Background: a 100 mm cutting disc runs on a bench stand, close to the user's face and hands. This part shields the disc's upper side and throws sparks away from the user.

What it must suit:
- Datum is the spindle's axis. The disc's radius is 50 mm, and some users fit 57.5 mm.
- It is carried by a steel sleeve, 13 mm in diameter and 28 mm long, parallel to the spindle and 82 mm from it: with the grinder raised, 79 mm behind and 20 mm below. The two are joined for good.
- The grinder's gear head comes in from one side, so that side stays open. The spindle's nut on the other side must stay within reach.
- The disc's lower part must be free to cut.
- It faces hot sparks, grit and knocks, and is handled at every disc change.
- 20,000 a year, for a cheap product.

Hot sparks rule out plastic, and a permanent joint to a steel sleeve calls for weldable sheet. I choose 2 mm S235, blanked from strip, with its band drawn up in one stroke and then trimmed. That is quick at this volume and needs no seam between side and band.

The band curves over the disc at a radius of 58 mm inside, about a centre 20 mm above the spindle and 6 mm in front of it. It comes nearest behind the disc, 59 mm from the spindle's axis: 9 mm clear of a new 100 mm disc and just clear of a 115 mm one, by nearly 2 mm. It runs on into a straight tail of 65 mm, which carries the shield forward over the cut. At its other end, a straight stretch touches the sleeve, so a weld along the sleeve joins them.

Over the spindle, the side plate stops 30 to 32 mm above its centre, and nowhere does its edge come nearer to the spindle's axis than 21 mm. This leaves the nut within reach and the disc's lower part free. The hood is 19.5 mm deep, and the bend between plate and band has an inside radius of 4 mm, twice the sheet's thickness. Black paint covers it after welding.

CAD program (CadQuery, mm):

```python
"""Guard. From the sleeve's axis, level with the side plate's outer face: X forward, Y up, Z toward the gear head.
The spindle's axis is at X 79, Y 20; GUARD_CENTRE is the centre of the band's curve."""

from math import acos, atan2, degrees
import cadquery as cq

GUARD_W = 19.5
GUARD_T = 2
GUARD_BEND_R = 4
GUARD_CENTRE, GUARD_R, GUARD_TAIL, GUARD_TAIL_ANGLE = cq.Vector(85, 39.5), 60, 65, 18
SLEEVE_D = 13


def guard_rim():
    """Where the hood's band starts beside the sleeve, and where its tail ends, each with Y pointing outward."""
    rise = 90 + degrees(atan2(GUARD_CENTRE.y, GUARD_CENTRE.x) - acos((GUARD_R + SLEEVE_D / 2) / GUARD_CENTRE.Length))
    start = cq.Location((0, 0, 0), (0, 0, 1), rise) * cq.Location((-4, -SLEEVE_D / 2, 0))
    end = cq.Location(GUARD_CENTRE, (0, 0, 1), -GUARD_TAIL_ANGLE) * cq.Location((GUARD_TAIL, GUARD_R, 0))
    return cq.Plane(start), cq.Plane(end)


def guard_plan(out, spare=0):
    """The side plate, grown by `out` along the band and by `spare` along its free edge"""
    start, end = guard_rim()
    a, b = start.toWorldCoords((-spare, out)), end.toWorldCoords((spare, out))
    crown = [GUARD_CENTRE + d.normalized() * (GUARD_R + out) for d in (start.yDir, start.yDir + end.yDir, end.yDir)]
    return (
        cq.Workplane("XY")
        .polyline([
            crown[0], a, start.toWorldCoords((-spare, -24 - spare)), GUARD_CENTRE + cq.Vector(-10, 10 - spare),
            GUARD_CENTRE + cq.Vector(40, 12 - spare), end.toWorldCoords((spare, -14 - spare)), b, crown[2],
        ])
        .threePointArc(crown[1], crown[0])
        .close()
    )


def guard_form(inset, height):
    """The solid shape of the hood's outside (inset 0) or inside (inset GUARD_T), run on past its trimmed edges."""
    return (
        guard_plan(-inset, 12 - inset)
        .extrude(height - inset)
        # the bend runs on from the crown along the straight parts of the band
        .faces("<Z").edges("%CIRCLE").fillet(GUARD_BEND_R + GUARD_T - inset)
        .translate((0, 0, inset))
    )


guard = (
    guard_plan(1).extrude(GUARD_W)
    .intersect(guard_form(0, 2 * GUARD_W))
    .cut(guard_form(GUARD_T, 2 * GUARD_W))
)
# the corners of the side plate's free edge
guard = guard.edges("|Z").edges("<Z").fillet(6)

result = guard
```
